Dust on a mirror burns it, so the underside of a laser welding head has to be shut. A scanner, 22 mm across, comes down out of the head there, under a screwed cap. Please design the seal between head and cap.

The datum is the scanner's axis.
- The cap's rim is 40 mm wide (x ±20) and runs from y -38 to +32, with 3 mm corners.
- Above it, the head's flat underside ends at y -22. From there on, the flat bottom of a cable hood continues at the same level.
- Four M3 screws pass at (±14.5, 24) and (±14.5, -12.5).
- The scanner's six thin wires go up into the hood at (2, -29), through a 6 mm bush.
- The gap between the flat faces is 0.8 mm once the cap is tight.

Scattered laser light warms the head. 150 a year, plus spares.

Flat faces and a 0.8 mm gap suit a sheet gasket. At 1 mm thick it is squeezed by a fifth, enough to close small scratches and the seam where head meets hood.

FKM stands the warmth. It is cut by water jet, so no die has to be paid for at this volume. A laser would need none either, but FKM gives off poisonous hydrogen fluoride where it burns.

The outline copies the cap's rim, 40 x 70 mm. It covers the middle as well, because the important leak isn't at the edge: dust could rise along the scanner into the mirror chamber. The hole for the scanner is therefore 21.7 mm, a little under its body, and the rubber hugs it.

The wires get a 6 mm hole in line with their bush, and the screws 3.4 mm holes. All six holes and the outline are cut in one go, and the screws keep the gasket in place while the cap is fitted.

CAD program (build123d, mm):

```python
"""Cap gasket. The scanner's axis stands at x 0, y -66 here, and the head's underside lies at z -172."""

import math
from functools import cache
from typing import NamedTuple
from build123d import *

X, Y, Z = Vector(1, 0, 0), Vector(0, 1, 0), Vector(0, 0, 1)
HERE = Location()
CUT = Mode.SUBTRACT
METRIC = {3: (0.5, 3.4, 5.5, 6.5, 2.5), 4: (0.7, 4.5, 7, 8.5, 3), 5: (0.8, 5.5, 8.5, 9.5, 4), 6: (1, 6.6, 10, 11.5, 5), 8: (1.25, 9, 13, 15, 6), 10: (1.5, 11, 16, 18, 8)}


def at(point, way=Z, turn=0):
    """The place at a point with its z along a way."""
    way = Vector(way).normalized()
    across = Y if abs(way.X) > 0.7 else X
    return Plane(origin=Vector(point), x_dir=across - way * across.dot(way), z_dir=way).location * Rot(0, 0, turn)


def rect(u0, u1, v0, v1):
    return [(u0, v0), (u1, v0), (u1, v1), (u0, v1)]


def outline(axis, level, corners, radius=0):
    """A face across an axis through corners (u, v) or (u, v, radius); u, v are the other two axes in order."""
    points = [Vector({"x": (level, c[0], c[1]), "y": (c[0], level, c[1]), "z": (c[0], c[1], level)}[axis]) for c in corners]
    turns = []
    for k, (p, c) in enumerate(zip(points, corners)):
        r = c[2] if len(c) > 2 else radius
        a, b = (points[k - 1] - p).normalized(), (points[(k + 1) % len(points)] - p).normalized()
        half = math.acos(max(-1, a.dot(b))) / 2
        turns.append((p + a * (r / math.tan(half)), p + (a + b).normalized() * (r / math.sin(half) - r), p + b * (r / math.tan(half))) if r else (p,))
    edges = []
    for turn, following in zip(turns, turns[1:] + turns[:1]):
        edges += [Edge.make_three_point_arc(*turn)] if len(turn) > 1 else []
        edges.append(Edge.make_line(turn[-1], following[0]))
    return Face(Wire(edges))


def slab(axis, start, end, corners, radius=0, mode=Mode.ADD):
    """An outline extruded along an axis."""
    return extrude(outline(axis, min(start, end), corners, radius), abs(end - start), dir={"x": X, "y": Y, "z": Z}[axis], mode=mode)


def stairs(start, steps):
    """Profile points of steps (diameter, z where it ends); a pair of diameters is a cone."""
    points = []
    for d, end in steps:
        first, last = d if isinstance(d, tuple) else (d, d)
        points += [p for p in ((first / 2, start), (last / 2, end)) if p not in points[-1:]]
        start = end
    return points


def bore(points, way, *steps, lead=0, on=HERE):
    """Stepped holes (diameter, depth) from points along a way; on is the place of the piece in its link."""
    wall = stairs(0, steps)
    mouth = [(wall[0][0] + lead, 0), (wall[0][0], lead)] if lead else wall[:1]
    tool = Solid.revolve(outline("y", 0, [(0, 0), *mouth, *wall[1:], (0, steps[-1][1])]), 360, Axis.Z)
    add([on.inverse() * at(p, way) * tool for p in (points if isinstance(points, list) else [points])], mode=CUT)


class Bolts(NamedTuple):
    """Cap screws through one piece into another. The spots lie on the tapped face, way points to the heads, grip is the length clamped."""
    size: int
    length: int
    grip: float
    way: Vector
    spots: list

    @property
    def thread(self):
        return self.length - self.grip + 2 * METRIC[self.size][0]


def clear(bolts, sink=0, on=HERE):
    """Clearance holes, with counterbores that reach so far above the heads' seats."""
    _, hole, _, counterbore, _ = METRIC[bolts.size]
    bore(bolts.spots, bolts.way, (hole, bolts.grip), *([(counterbore, bolts.grip + sink)] if sink else []), on=on)


GASKET = 1
BODY_Z = (-172, -97)
FIBRE_AT = Vector(-14, -66, 0)
GALVO_D = 22
CAP_SCREWS = Bolts(3, 30, 24, -Z, [Vector(x, y, BODY_Z[0]) for x in (-14.5, 14.5) for y in (-42, -78.5)])
CAP_PLAN = rect(-20, 20, -104, -34)
HOOD_WAY = Vector(2, -95, BODY_Z[0])


@cache
def make_cap_gasket():
    with BuildPart() as gasket:
        slab("z", BODY_Z[0] - GASKET, BODY_Z[0], CAP_PLAN, 3)
        bore((0, FIBRE_AT.Y, BODY_Z[0]), -Z, (GALVO_D - 0.3, GASKET))
        bore(HOOD_WAY, -Z, (6, GASKET))
        clear(CAP_SCREWS)
    return gasket.part


result = make_cap_gasket()
```
